Loose sensor wires on our tethered leg prosthesis need a guide on the outer side of the shin.

It sits on a flat tube face 40 mm wide. Datum: the face's centre line, midway between two M3 rivet nuts that are 24 mm apart vertically and 2 mm behind the line. Their flanges are 7 mm across and stand 0.8 mm proud.

Two 2.2 mm leads come up from the foot, pass the guide, loop back down through it close to the face, then rise again about 30 mm out from the face, toward a plug at the thigh. A 3 mm lead joins them on that last run. Their ends are already fixed, so they cannot be threaded through holes.

Keep within 50 mm of the face, and no further back than 20 mm behind the line, where the drive swings past. Pull on the leads is light. We make two a year.

Three vertical ways, 7 mm in diameter, match the three runs: one 5 mm from the face for the downward run, and two at 13 and 30 mm for the upward ones. Each has a slit along its length, so that the leads go in from the side. The inner way's slit is 2.6 mm wide and faces the tube, so the tube closes it once the holder is screwed on. The other two slits stay open. The one at 13 mm is 1.8 mm wide, so that the thin leads squeeze through and stay; at 2.6 mm it would be 0.4 mm wider than they are, and they could slip out again. The one at 30 mm has to be 2.6 mm wide, so that the 3 mm lead squeezes through and stays. It can't hold the thin leads, so cable ties just above and below the fin bind them to the 3 mm lead.

The body is a block of 10 × 36 × 42 mm. Only a fin 14 mm wide reaches out, to 38.6 mm, to carry the two upward ways. It tapers toward its tip, as the pull is light.

Slits, ways and fin would take several set-ups to machine, and two a year justify no mould, so it is sintered in PA12. The screw heads sit in deep recesses, 4 mm from the tube. Pockets 1 mm deep behind clear the rivet nuts' flanges, so the block lies flat on the tube; they leave a foot of 3 mm under the heads.

The model, in CadQuery:

```python
"""Cable holder."""

import cadquery as cq

CLEAR = {3: 3.4, 4: 4.5, 5: 5.5, 6: 6.6}
HOLDER_H = 42
HOLDER_W = 36
HOLDER_T = 10
HOLDER_FIN_W = 14
HOLDER_WAY_D = 7
HOLDER_FIN = [(0, 21), (8, 21), (39, 4), (37, -5), (29, -15), (16, -12), (0, -21)]
HOLDER_WAYS = [(5, -12), (13, 11), (30, 11)]
HOLDER_SLITS, HOLDER_SLIT_ANGLES = (2.6, 1.8, 2.6), (180, 90, 90)  # the leads are pressed in from the side; an open slit is 0.4 narrower than its way's thickest lead
HOLDER_SCREW_Y, HOLDER_SCREW_Z, HOLDER_FOOT = -2, 12, 4
RIVET_NUT_FLANGE_D = 7
RIVET_NUT_FLANGE_T = 0.8
SIDES = (1, -1)

HOLDER_HOLES = [(HOLDER_SCREW_Y, s * HOLDER_SCREW_Z) for s in SIDES]

fin = (
    cq.Workplane("XZ", origin=(0, HOLDER_W / 2, 0))
    .polyline(HOLDER_FIN)
    .close()
    .extrude(HOLDER_FIN_W)
    .edges("|Y")
    .filter(lambda e: e.Center().x > HOLDER_T)
    .fillet(3)
)
part = (
    cq.Workplane("XY")
    .box(HOLDER_T, HOLDER_W, HOLDER_H, centered=(False, True, True))
    .union(fin)
)

for (x, y), angle, slit in zip(HOLDER_WAYS, HOLDER_SLIT_ANGLES, HOLDER_SLITS):
    way = (
        cq.Workplane("XY")
        .circle(HOLDER_WAY_D / 2)
        .extrude(HOLDER_H / 2, both=True)
        .union(cq.Workplane("XY").box(HOLDER_T, slit, HOLDER_H, centered=(False, True, True)))
        .rotate((0, 0, 0), (0, 0, 1), angle)
        .translate((x, y, 0))
    )
    part = part.cut(way)

part = (
    part.copyWorkplane(cq.Workplane("YZ", origin=(HOLDER_T, 0, 0)))
    .pushPoints(HOLDER_HOLES)
    .cboreHole(CLEAR[3], 6.5, HOLDER_T - HOLDER_FOOT, depth=HOLDER_T)
)

# room for the rivet nuts' flanges
flanges = (
    cq.Workplane("YZ")
    .pushPoints(HOLDER_HOLES)
    .circle(RIVET_NUT_FLANGE_D / 2 + 0.3)
    .extrude(RIVET_NUT_FLANGE_T + 0.2)
)

result = part.cut(flanges)
```
